- Carries the bell and propeller of a quadcopter's motor. Heights z are from the motor's foot, in mm.
- Ball bearings, 4 mm bore: z 0.5 to 4.5 and 9.5 to 13.5. The shaft must slide out of them.
- A washer on the upper bearing ends at z 14.1. Above it an O-ring, 4 × 1.5, needs a face that squeezes it by 0.4 mm.
- The bell's 5.5 mm bore runs from z 16 to 20.5 and must not turn on the shaft.
- Propeller: 5.1 mm bore, 7 mm thick, on z 20.5. Above it sits an M5 lock nut 7 mm high, run on and off with up to 1.6 N m.
- From below, an M2.5 × 4 screw through a 0.5 mm washer takes the lift.
- Loads at 24,000 rpm: 26 N lift, 0.37 N m torque, 0.54 N m bending.
- 20,000 a year.

A collar in the middle serves both neighbours: its top stops the bell at z 16, and its underside at z 15.2 squeezes the O-ring to 1.1 mm. The collar is 7.5 mm across, against 5.535 mm or less elsewhere. Heading it from wire saves turning most of a bar away, which pays at 20,000 a year.

The journal is 3.988 mm, so it slides in the bearings. Bending of 0.54 N m gives 540 / 6.23 mm³ = 87 MPa there. A 0.5 mm fillet eases the step to the collar. Hardened 420 stainless has ample strength and can be ground to these fits.

The bell's seat is 5.535 mm, a 0.035 mm press. About 220 MPa of pressure and a friction of 0.1 hold some 3.8 N m against the nut's 1.6 N m. The loosest fit still has to be tested.

The M5 end reaches z 35, 0.5 mm past the nut. The M2.5 thread below is 5 mm deep and leaves a 0.74 mm wall.

CAD program (build123d, mm):

```python
"""Motor shaft. At 34 HRC the journal yields at 5.3 N m; the propeller's 0.54 N m in a flip gives 87 MPa, and 150 in the fillet."""

from build123d import *

BEARING_BORE = 4
LOWER_BEARING_Z = 0.5
CAP_UNDER = 16
SEAT_Z = 20.5
HUB_BORE = 5.5
SHAFT_PRESS = 0.035
JOURNAL_PLAY = 0.012
JOURNAL_D = BEARING_BORE - JOURNAL_PLAY
COLLAR_D = 7.5
COLLAR_T = 0.8
COLLAR_R = 0.5
SHAFT_TOP = 35
PROP_THREAD = 5
END_THREAD = 2.5
END_THREAD_L = 5
COLLAR_Z, SHAFT_END = CAP_UNDER - COLLAR_T, LOWER_BEARING_Z
EDGE = 0.3


def half_section(points):
    """A half section of (radius, z) points, to revolve about z."""
    with BuildSketch(Plane.XZ) as section:
        with BuildLine():
            Polyline(*points, close=True)
        make_face()
    return section.sketch


def shaft_section():
    """The outside from the lower end up."""
    journal, seat, thread = JOURNAL_D / 2, (HUB_BORE + SHAFT_PRESS) / 2, PROP_THREAD / 2
    return [(journal - 0.2, SHAFT_END), (journal, SHAFT_END + EDGE), (journal, COLLAR_Z), (COLLAR_D / 2, COLLAR_Z), (COLLAR_D / 2, CAP_UNDER),
            (seat, CAP_UNDER), (seat, SEAT_Z - 2 * EDGE), (thread, SEAT_Z - EDGE / 3), (thread, SHAFT_TOP - 0.6), (thread - 0.6, SHAFT_TOP)]


with BuildPart() as shaft:
    revolve(half_section([(0, SHAFT_END), *shaft_section(), (0, SHAFT_TOP)]))
    fillet(shaft.edges().filter_by(GeomType.CIRCLE).filter_by_position(Axis.Z, COLLAR_Z, COLLAR_Z).sort_by(SortBy.RADIUS)[0], COLLAR_R)
    with Locations(-Plane.XY.offset(SHAFT_END)):
        Hole(END_THREAD / 2, END_THREAD_L)
        Hole((END_THREAD - 0.45) / 2, END_THREAD_L + 1.5)

result = shaft.part
```
